Needed: 1,500 holders a year that carry a MIG torch under a robot's bracket. The torch is often taken out and must return to exactly the same place.

Distances run along the bracket's flat underside from its knee; heights go down from that face.

- Torch axis: at 171 mm, square to the face.
- Torch body: a 37.97 mm cylinder, 34 mm long, between a 46 mm flange above and a nut below. It goes in from above.
- A 4 mm pin in the body, 4 mm below the flange, points toward the knee and ends 21 mm from the torch axis.
- Bracket: M6 threads at 62 and 92 mm, 14.5 mm of screw wanted in each; two 5 mm dowels at 77 mm, 15 mm either side, standing out 7.7 mm.
- Load: 100 N sideways at the nozzle, 303 mm below the face.
- Spatter and heat from the arc reach it. One ordinary key should free the torch.

Repeatable seating decides the shape: a slit collar for position, a keyway for angle. It is milled from 6061-T6 flat bar and anodised, as a plastic collar would creep near the arc.

The collar is 50 mm across with a 38 mm bore, so its 6 mm wall can flex shut. A 1.5 mm slit runs out through an ear on one side, and one M5 screw across it closes the collar. The keyway is open at the top, 4.05 mm wide and 8 mm deep, so the torch's pin drops in as the torch is lowered.

A tongue 12 mm thick reaches under the bracket. The nozzle's 100 N make 30 N m; over the 39 x 12 mm left beside a screw's counterbore that is 32 MPa. A 15 mm radius eases the step from tongue to collar.

Counterbores leave 5.5 mm under the M6 heads, so M6 x 20 screws enter the bracket by 14.5 mm. One dowel has a reamed hole, the other a slot pointing at it, so small errors in spacing don't bind.

The model, in CadQuery:

```python
"""Torch holder. A slit collar on a tongue; its origin is under the bracket's knee."""

from math import radians, tan
import cadquery as cq

CLEARANCE = {2.5: 2.9, 3: 3.4, 4: 4.5, 5: 5.5, 6: 6.6, 8: 8.5}
COUNTERBORE = {3: 6, 4: 7.5, 5: 9, 6: 11, 8: 14}
DRILL_POINT = 140
DOWEL_SLOT_PLAY, DOWEL_SLOT_TRAVEL = 0.02, 2  # across and along the slot that takes the second dowel of a pair
BRACKET_LAND = 2
TORCH_AT, HOLDER_R, HOLDER_BORE, HOLDER_HEIGHT, TONGUE = 171, 25, 38, 34, 12
TONGUE_TIP, TONGUE_HEEL, HOLDER_BLOCK, HOLDER_COVE = 38, 52, 131, 15
HOLDER_SCREWS, HOLDER_PINS, HOLDER_SEAT, HOLDER_PIN, HOLDER_PIN_DEPTH = [(-62, 0), (-92, 0)], [(-77, -15), (-77, 15)], 5.5, 5, 8.3
EAR_WIDTH, EAR_END, PINCH_AT, PINCH_SEAT, SLIT = 24, 36, 28, 7, 1.5
KEY_PIN = 4
KEY_PIN_AT = -4
KEY_PIN_END = 21


def bore(z, spots, d, depth):
    """Flat-bottomed or through holes, downward from this height."""
    return cq.Workplane("XY", origin=(0, 0, z)).pushPoints(spots).circle(d / 2).extrude(-depth)


def ream(spot, d, depth):
    """A reamed hole over a blind hole that ends in the drill's point."""
    drill_r, drill_depth = d / 2 - 0.1, depth + 1
    return (
        cq.Workplane("XZ", origin=(*spot, 0))
        .polyline([
            (0, 0),
            (d / 2, 0),
            (d / 2, -depth),
            (drill_r, -depth),
            (drill_r, -drill_depth),
            (0, -drill_depth - drill_r / tan(radians(DRILL_POINT / 2))),
        ])
        .close()
        .revolve(360, (0, 0, 0), (0, 1, 0))
    )


def dowel_slot(spot, d, depth):
    """The first dowel of a pair places a piece. The second only keeps it from turning, in a slot that points at the first."""
    width = d + DOWEL_SLOT_PLAY
    return cq.Workplane("XY", origin=(*spot, 0)).slot2D(DOWEL_SLOT_TRAVEL + width, width, 90).extrude(-depth)


def holder_blank():
    collar = cq.Workplane("XY", origin=(-TORCH_AT, 0, 0))
    length = TORCH_AT - TONGUE_TIP
    return (
        collar.circle(HOLDER_R).extrude(-HOLDER_HEIGHT)
        .union(collar.center(length / 2, 0).rect(length, 2 * HOLDER_R).extrude(-HOLDER_HEIGHT))
        .union(collar.center(0, EAR_END / 2).rect(EAR_WIDTH, EAR_END).extrude(-HOLDER_HEIGHT))
        .edges("|Z")
        .edges(cq.selectors.BoxSelector(
            (-TORCH_AT - EAR_WIDTH / 2 - 1, 1, -HOLDER_HEIGHT),
            (-TORCH_AT + EAR_WIDTH / 2 + 1, EAR_END - 1, 0),
        ))
        .fillet(6.5)
    )


def holder_relief(beyond=1):
    """What is cut from under the holder's tongue, seen from the side."""
    tip, rise, under = beyond - TONGUE_TIP, beyond * (TONGUE - BRACKET_LAND) / (TONGUE_HEEL - TONGUE_TIP), -HOLDER_HEIGHT - beyond
    return (
        cq.Workplane("XZ")
        .moveTo(tip, rise - BRACKET_LAND)
        .lineTo(-TONGUE_HEEL, -TONGUE)
        .lineTo(-HOLDER_BLOCK + HOLDER_COVE, -TONGUE)
        .tangentArcPoint((-HOLDER_BLOCK, -TONGUE - HOLDER_COVE), relative=False)
        .lineTo(-HOLDER_BLOCK, under)
        .lineTo(tip, under)
        .close()
        .extrude(HOLDER_R, both=True)
    )


def holder_keyway():
    """The torch body's key pin drops into it, so that the torch goes back in one position."""
    width = KEY_PIN + 0.05
    return (
        cq.Workplane("XY", origin=(KEY_PIN_END / 2 - 0.3 - TORCH_AT, 0, 0))
        .slot2D(KEY_PIN_END + width, width)
        .extrude(KEY_PIN_AT - KEY_PIN)
    )


PINCH = cq.Workplane("YZ", origin=(-TORCH_AT - PINCH_SEAT, PINCH_AT, -HOLDER_HEIGHT / 2))

slit = cq.Workplane("XY", origin=(-TORCH_AT, EAR_END / 2, 0)).rect(SLIT, EAR_END).extrude(-HOLDER_HEIGHT)

result = (
    holder_blank()
    .cut(holder_relief())
    .cut(bore(0, [(-TORCH_AT, 0)], HOLDER_BORE, HOLDER_HEIGHT))
    .cut(holder_keyway())
    .cut(slit)
    .cut(PINCH.circle(COUNTERBORE[5] / 2).extrude(-20))
    .cut(PINCH.circle(CLEARANCE[5] / 2).extrude(PINCH_SEAT))
    .cut(PINCH.circle(5 / 2).extrude(PINCH_SEAT + EAR_WIDTH))
    .cut(bore(0, HOLDER_SCREWS, CLEARANCE[6], TONGUE))
    .cut(bore(-HOLDER_SEAT, HOLDER_SCREWS, COUNTERBORE[6], TONGUE))
    .cut(ream(HOLDER_PINS[0], HOLDER_PIN, HOLDER_PIN_DEPTH))
    .cut(dowel_slot(HOLDER_PINS[1], HOLDER_PIN, HOLDER_PIN_DEPTH))
)
```
